This rear half of a drone's belly tray (100 a year, flown in light rain) holds two rotor arms and the radio; x is to port, y to the tail, z up from the arms' top, and it meets the front half at y = 11 and two 22 mm tubes at x ±50, z −19.5, ending at y = 207. A lip on the front half, 70 mm wide and 1.6 mm thick, is bonded onto this half's floor up to y = 23. Two 8 × 2 mm carbon strips cross it at y = 217, centred at z −2.7 and −27, and carry 7.7 N·m from each arm, whose root has a socket 19.4 × 18.9 × 14 mm deep at (±63, 212, −15.25). Through it run the arm's seven leads, four of 2.9 mm and three of 1.6 mm. M3 holes in its neighbours lie at (±63, 160, −6.5) (arms), (±52, 209, 1.5) (cover), (±26, 131, −6) (electronics deck) and (±44, 72 and 120, −39) (battery bay); the radio's 2.4 mm holes are at (±32, 235 and 265, −15) above a 40 mm fan, and a 4 mm door pin enters at (0, 161.3).

The arms' bending should stay in the carbon, so both strips cross the tray unbroken. Their couple is 7,700 / 24.3 = 317 N, and the tray only has to hold them apart, with a 1.6 mm web between their seats.

Sintered PA12 gives the bosses, seats and thin walls in one piece without a mould. It is built lying on its floor, so the arms' loads run along the layers. Walls and floor are 1.2 mm.

The tubes lie in a cradle up to y = 125 and end in blocks that start at y = 195. A hollow tongue, 19 × 18.5 mm and 14 mm long, enters each arm with 0.2 mm all round for epoxy.

Against rain, the cover's ledge has a groove 2.1 mm deep for a foam strip, and an 8 mm gap in the rim drains the gutter at the tail. Four slots of 44 × 3 mm let the fan's air in, and seven under the fan let it out.

The model, in CadQuery:

```python
"""Rear hull."""

import math
import cadquery as cq

SKIN, WALL = 1.2, 1.6
BOND = 0.2  # epoxy line
INSERT_D = 4
INSERT_HOLE = 7
BOSS_D = 9
BOSS_H = INSERT_HOLE + 1.5
PILOT_D, PILOT_L, SMALL_BOSS_D = 1.8, 7, 6  # for 2.2 thread-forming screws
EDGE_BREAK = 0.3
PUSH_GAP = 0.2  # on each side of what goes into a sintered piece
BEAM_H = 28
BEAM_Y = 212
TONGUE_W, TONGUE_Z, TONGUE_L, TONGUE_WALL = 19, (-24.5, -6), 14, 1.5  # on the hull, for each beam's root
STRIP_SCREW_Y = 160
STRIP_SCREW_Z = -6.5
SPAR_W = 8
SPAR_T = 2
SPAR_Y = 217
SPAR_ROOF = -1.5
SPAR_SEAT = 1
LONGERON_D = 22
LONGERON_L = 414
LONGERON_X = 50
LONGERON_Z = -19.5
SADDLE_D, SADDLE_Y, SADDLE_TOP, BED = 25, 195, -5, (44, 54, -75, 125)  # where the tubes are bonded
HULL_X, HULL_BOTTOM, HULL_CHAMFER, RIM_Z = 63, -33, 3, 3
LEDGE_Z, LEDGE_W, LEDGE_T, COVER_GAP = 1.5, 4.5, 3, 0.5
GROOVE_W = 3
GROOVE_DEPTH = 2.1
GUTTER_DRAIN = 8
TAIL_Y = 284
FLOOR_Z = HULL_BOTTOM + SKIN
CROSS_W, CROSS_TOP = 22, -6  # the box member across the middle
WIRE_WAY = (209, 220, -23, -6.5)  # from the open hull straight out into each end beam
VENTS_Y, VENT_SIZE = range(174, 206, 8), (44, 3)  # the fan's inlet
COVER_SCREW_X, COVER_SCREW_Y = 52, 209
DECK_HOLES = [(x, 131) for x in (-26, 26)]
RADIO_Y = 250
RADIO_Z = -15
RADIO_HOLES = (64, 30)
FAN_BORE = 38
FAN_HOLES = (32, 32)
PEG = (3, 4)
GRILLE_PITCH, GRILLE_SLOT, GRILLE_SLOTS = 5, 3.5, 7
LATCH_PIN_D = 4
LATCH_STROKE = 4
LATCH_HOLE_D, LATCH_HOLE_L = LATCH_PIN_D + 2 * PUSH_GAP, LATCH_STROKE + 1
BATTERY_SIZE = (74, 188, 58)
PAD_FITTED = 3.3
BAY_W = 75
BAY_STOP = -40
BAY_REAR = BAY_STOP + BATTERY_SIZE[1] + PAD_FITTED
BAY_LUG_X, BAY_LUGS_Y, LUG_DROP, LUG_T = 44, (72, 120), 6, 5
KEEL_RIB = (2, 2)
DOOR_LATCH_Y = BAY_REAR + 10
LEG_PAD_Y = (10, 64)
SIDES = (-1, 1)


def both_sides(half):
    """A whole outline from its +x half."""
    return [*half, *[(-x, y) for x, y in reversed(half)]]


# from the middle of the fuselage to its tail
HULL_PLAN = both_sides([(HULL_X, 0), (HULL_X, 223), (37.5, TAIL_Y)])
RIM_PLAN = both_sides([(62.5, 0), (62.5, 221), (37, 283.5)])
COVER_PLAN = both_sides([(60.5, 0), (60.5, 219), (35.5, 281.5)])


def level(z):
    return cq.Workplane("XY", origin=(0, 0, z))


def across_x(x):
    """Workplane at x: its own x is y, its own y is z."""
    return cq.Workplane("YZ", origin=(x, 0, 0))


def across_y(y):
    """Workplane at y: its own x is x, its own y is z, and it faces the nose."""
    return cq.Workplane("XZ", origin=(0, y, 0))


def block(x0, x1, y0, y1, z0, z1):
    return level(z0).polyline([(x0, y0), (x1, y0), (x1, y1), (x0, y1)]).close().extrude(z1 - z0)


def slab(plan, z, height, inset=0.0):
    """A plate of straight sides, drawn in by inset."""
    outline = level(z).polyline(plan).close()
    if inset:
        outline = outline.offset2D(-inset, "intersection")
    return outline.extrude(height)


def discs(z, centres, diameter, height):
    """Equal upright cylinders."""
    return level(z).pushPoints(centres).circle(diameter / 2).extrude(height)


def strip_screw(side, diameter, depth):
    return across_x(side * HULL_X).center(STRIP_SCREW_Y, STRIP_SCREW_Z).circle(diameter / 2).extrude(-side * depth)


def grid(x_pitch, y_pitch, y=0):
    return [(sx * x_pitch / 2, y + sy * y_pitch / 2) for sy in SIDES for sx in SIDES]


def spar_seat(low, high, grow):
    """A strip's width, and so much more on each side, between two heights."""
    return block(-HULL_X, HULL_X, SPAR_Y - SPAR_W / 2 - grow, SPAR_Y + SPAR_W / 2 + grow, low, high)


SPAR_FLOOR, GROOVE_TOP = SPAR_ROOF - SPAR_T - 2 * BOND, SPAR_T + BOND - BEAM_H
COVER_SCREWS = [(side * COVER_SCREW_X, COVER_SCREW_Y) for side in SIDES]
BAY_LUGS = [(side * BAY_LUG_X, y) for y in BAY_LUGS_Y for side in SIDES]
LATCH_POINTS = [(0, DOOR_LATCH_Y)]
RADIO_SCREWS = grid(*RADIO_HOLES, RADIO_Y)
LONGERONS = [(side * LONGERON_X, LONGERON_Z) for side in SIDES]


def hull_room():
    """The hollow of the fuselage, less the members and bosses that stand in it."""
    seat = BOND + SKIN
    web = SPAR_Y + SPAR_W / 2 + seat
    room = (
        slab(HULL_PLAN, FLOOR_Z, LEDGE_Z - LEDGE_T - FLOOR_Z, SKIN)
        .edges("<Z").chamfer(HULL_CHAMFER - 0.5)
        .union(slab(COVER_PLAN, LEDGE_Z - LEDGE_T, LEDGE_T, LEDGE_W))
    )
    # an end member is a web between the seats of its two spars
    room = (
        room
        .cut(spar_seat(SADDLE_TOP, SPAR_ROOF + SPAR_SEAT, seat))
        .cut(spar_seat(HULL_BOTTOM, GROOVE_TOP + SKIN, seat))
        .cut(block(-HULL_X, HULL_X, web - WALL, web, HULL_BOTTOM, SADDLE_TOP))
    )
    # the blocks round the longerons: round toward the middle of the hull
    room = room.cut(across_y(SADDLE_Y).pushPoints(LONGERONS).circle(SADDLE_D / 2).extrude(SADDLE_Y - web))
    for side in SIDES:
        room = (
            room
            .cut(block(side * (LONGERON_X - SADDLE_D / 4), side * HULL_X, SADDLE_Y, web, HULL_BOTTOM, SADDLE_TOP))
            .cut(strip_screw(side, BOSS_D, BOSS_H))
            .cut(block(side * BED[0], side * BED[1], *BED[2:], HULL_BOTTOM, LONGERON_Z))
        )
    room = room.cut(
        level(SADDLE_TOP)
        .pushPoints([(side * (COVER_SCREW_X + BOSS_D / 2), COVER_SCREW_Y) for side in SIDES])
        .slot2D(2 * BOSS_D, BOSS_D)
        .extrude(LEDGE_Z - SADDLE_TOP)
    )
    for centres, diameter, top in (
        (DECK_HOLES, BOSS_D - 1, CROSS_TOP),
        (BAY_LUGS, BOSS_D, FLOOR_Z + LUG_T),
        (LATCH_POINTS, BOSS_D, FLOOR_Z + LATCH_HOLE_L),
        (RADIO_SCREWS, SMALL_BOSS_D, RADIO_Z),
        (grid(*FAN_HOLES, RADIO_Y), PEG[0], FLOOR_Z + PEG[1]),
    ):
        room = room.cut(discs(HULL_BOTTOM, centres, diameter, top - HULL_BOTTOM))
    return room


def tongue():
    """Goes into the root of a port beam."""
    y0, y1 = BEAM_Y - TONGUE_W / 2, BEAM_Y + TONGUE_W / 2
    z0, z1 = TONGUE_Z
    return (
        block(HULL_X, HULL_X + TONGUE_L, y0, y1, z0, z1)
        .faces(">X").edges().chamfer(2 * EDGE_BREAK)
        .cut(block(HULL_X, HULL_X + TONGUE_L, y0 + TONGUE_WALL, y1 - TONGUE_WALL, z0 + TONGUE_WALL, z1 - TONGUE_WALL))
    )


# an open tray, which holds the spars and longerons together and has a tongue for each beam
rim = (
    level(0).polyline(HULL_PLAN).close()
    .workplane(offset=RIM_Z).polyline(RIM_PLAN).close()
    .loft(ruled=True)
)
rear = (
    slab(HULL_PLAN, 0, HULL_BOTTOM)
    .edges("<Z").chamfer(HULL_CHAMFER)
    .union(rim)
    .cut(slab(COVER_PLAN, LEDGE_Z, RIM_Z, -COVER_GAP))
    .cut(level(LEDGE_Z).center(0, TAIL_Y).rect(GUTTER_DRAIN, GUTTER_DRAIN).extrude(RIM_Z))
    .cut(hull_room())
)

# a groove round the middle of the cover's ledge
groove = slab(COVER_PLAN, LEDGE_Z, -GROOVE_DEPTH, COVER_GAP).cut(
    slab(COVER_PLAN, LEDGE_Z, -GROOVE_DEPTH, COVER_GAP + GROOVE_W)
)
rear = rear.cut(groove)

# the middle member belongs to the front hull
rear = rear.cut(block(-2 * HULL_X, 2 * HULL_X, -CROSS_W / 2, CROSS_W / 2, 2 * HULL_BOTTOM, 2 * RIM_Z))

# under the floor: bosses for the bay, and ribs between its walls
keel = BAY_W / 2 - PUSH_GAP
rear = rear.union(discs(HULL_BOTTOM, BAY_LUGS, BOSS_D, -LUG_DROP))
for side in SIDES:
    rear = rear.union(
        block(side * keel, side * (keel - KEEL_RIB[0]), CROSS_W / 2, LEG_PAD_Y[1], HULL_BOTTOM, HULL_BOTTOM - KEEL_RIB[1])
    )

# seats of the carbon, and the wire ways
rear = (
    rear
    .cut(across_y(0).pushPoints(LONGERONS).circle(LONGERON_D / 2 + BOND).extrude(-LONGERON_L / 2 - BOND))
    .cut(spar_seat(SPAR_FLOOR, SPAR_ROOF, BOND))
    .cut(spar_seat(HULL_BOTTOM, GROOVE_TOP, BOND))
)
for side in SIDES:
    way = block(side * (LONGERON_X - SADDLE_D / 2), side * HULL_X, *WIRE_WAY)
    rear = rear.cut(way.edges("|X").fillet(1))
rear = rear.union(tongue()).union(tongue().mirror("YZ"))

# the fan's inlet and outlet
rear = rear.cut(level(HULL_BOTTOM).pushPoints([(0, y) for y in VENTS_Y]).slot2D(*VENT_SIZE).extrude(SKIN))
for k in range(GRILLE_SLOTS):
    y = (k - GRILLE_SLOTS // 2) * GRILLE_PITCH
    rear = rear.cut(
        level(HULL_BOTTOM).center(0, RADIO_Y + y)
        .slot2D(math.sqrt(FAN_BORE ** 2 - 4 * y ** 2), GRILLE_SLOT)
        .extrude(SKIN)
    )

# holes for inserts, screws and the plunger's pin
for side in SIDES:
    rear = rear.cut(strip_screw(side, INSERT_D, INSERT_HOLE))
for centres, mouth, diameter, depth in (
    (COVER_SCREWS, LEDGE_Z, INSERT_D, -INSERT_HOLE),
    (DECK_HOLES, CROSS_TOP, INSERT_D, -INSERT_HOLE),
    (BAY_LUGS, HULL_BOTTOM - LUG_DROP, INSERT_D, INSERT_HOLE),
    (LATCH_POINTS, HULL_BOTTOM, LATCH_HOLE_D, LATCH_HOLE_L),
    (RADIO_SCREWS, RADIO_Z, PILOT_D, -PILOT_L),
):
    rear = rear.cut(discs(mouth, centres, diameter, depth))

result = rear
```
